For the brushless motor in a conveyor roller we need the core that carries six needle-wound coils round a four-pole magnet of 19 mm diameter, turning at about 6,100 rpm. The core sits in a casing of 40 mm bore, to which it gives off its heat, and stands between two bearing shields whose faces are 50 mm apart; each shield reaches 2.5 mm over the core's end with a rim of 38 mm inside diameter, and has a 4 mm wide lug that reaches 5.5 mm along the core, both lugs at the same angle. The shields centre the magnet and one of them carries the position sensors, the winding needle needs a lane 2 mm wide, and production is 50,000 a year.

The field in the core alternates at 6,100 / 60 × 2 = 203 Hz, so solid iron would heat up with eddy currents. The core is stamped from 0.35 mm electrical steel and stacked to 50 mm.

- **Bore:** 20 mm, for a 0.5 mm air gap round the magnet.
- **Teeth and yoke:** six teeth 3.5 mm wide, one for each coil. A tooth's flux splits two ways behind it, but not always evenly: neighbouring teeth are 120° apart in phase, so with a sinusoidal field the yoke between them carries up to 1/√3 = 0.58 of a tooth's peak. That needs 0.58 × 3.5 = 2.0 mm, so a yoke of 2.5 mm is enough. On the stepped 3 mm at each end only 1.5 mm of it is left, so the field there peaks over a third higher than in the tooth; that is 6 mm of the 50.
- **Slot mouths:** 2.4 mm, for the needle's 2 mm lane and up to 0.2 mm of insulation on each side.
- **Insulation:** a coat of epoxy powder, at most 0.2 mm thick, on the slots, the teeth and the end faces under the coils. Bare stamped edges would cut the wire's enamel and short the coils to the core. The coat is put on before winding and leaves the mouths 2.4 − 2 × 0.2 = 2.0 mm, as the needle needs. It takes up to 7 mm² of each slot's 72 mm² from the coils. The bore, the outside, the steps, the groove and the outer edge of the end faces, where the shields seat, stay bare.
- **Ends:** stepped to 37.96 mm for 3 mm. The shields' rims centre there, so bore and bearings share one axis. The rims are 2.5 mm long, so the shields seat on the core's end faces and not on the steps.
- **Groove:** 4.2 mm wide along the whole length, for both lugs. It sets the sensors' angle to the teeth. It lies behind a tooth, whose own iron backs the thinned yoke except for the last 0.35 mm on each side, as the groove is wider than the tooth. There 1.4 mm of yoke carries the flux that needs 2.0 mm, so the field peaks over two fifths higher than in the tooth, but only over that short way.
- **Outside:** 39.96 mm, so only a thin film of glue lies in the heat's way.

CAD program (build123d, mm):

```python
"""Stator."""

from build123d import *

PLAY = 0.04
KEY_PLAY = 0.1
CASING_BORE = 40
FIT_D = CASING_BORE - PLAY
STATOR_L, STATOR_BORE, STEP_D, STEP_L = 50, 20, 38, 3
SLOTS = 6
TOOTH_W = 3.5
SLOT_IN = 11.3
SLOT_OUT = 17.5
SLOT_MOUTH = 2.4  # the needle's 2 mm lane, and a coat of epoxy powder of at most 0.2 mm on each side
LUG_W = 4


def sleeve(outside, bore, length):
    with BuildPart() as piece:
        with BuildSketch():
            Circle(outside / 2)
            Circle(bore / 2, mode=Mode.SUBTRACT)
        extrude(amount=length)
    return piece.part


stock = 0

with BuildPart() as stator:
    with BuildSketch():
        Circle(SLOT_IN)
        with PolarLocations(STATOR_BORE / 2, SLOTS, 180 / SLOTS):
            Rectangle(4, SLOT_MOUTH, mode=Mode.SUBTRACT)
        with PolarLocations((SLOT_IN + SLOT_OUT) / 2, SLOTS):
            Rectangle(SLOT_OUT - SLOT_IN + 1, TOOTH_W)
        Circle(STATOR_BORE / 2, mode=Mode.SUBTRACT)
    extrude(amount=STATOR_L)
    add(sleeve(STEP_D - PLAY + stock, 2 * SLOT_OUT, STATOR_L))
    add(Pos(0, 0, STEP_L) * sleeve(FIT_D + stock, 2 * SLOT_OUT, STATOR_L - 2 * STEP_L))
    with BuildSketch():
        with Locations((STEP_D / 2 - 0.2, 0)):
            Rectangle(LUG_W, LUG_W + 2 * KEY_PLAY, align=(Align.MIN, Align.CENTER))
    extrude(amount=STATOR_L, mode=Mode.SUBTRACT)

result = stator.part
```
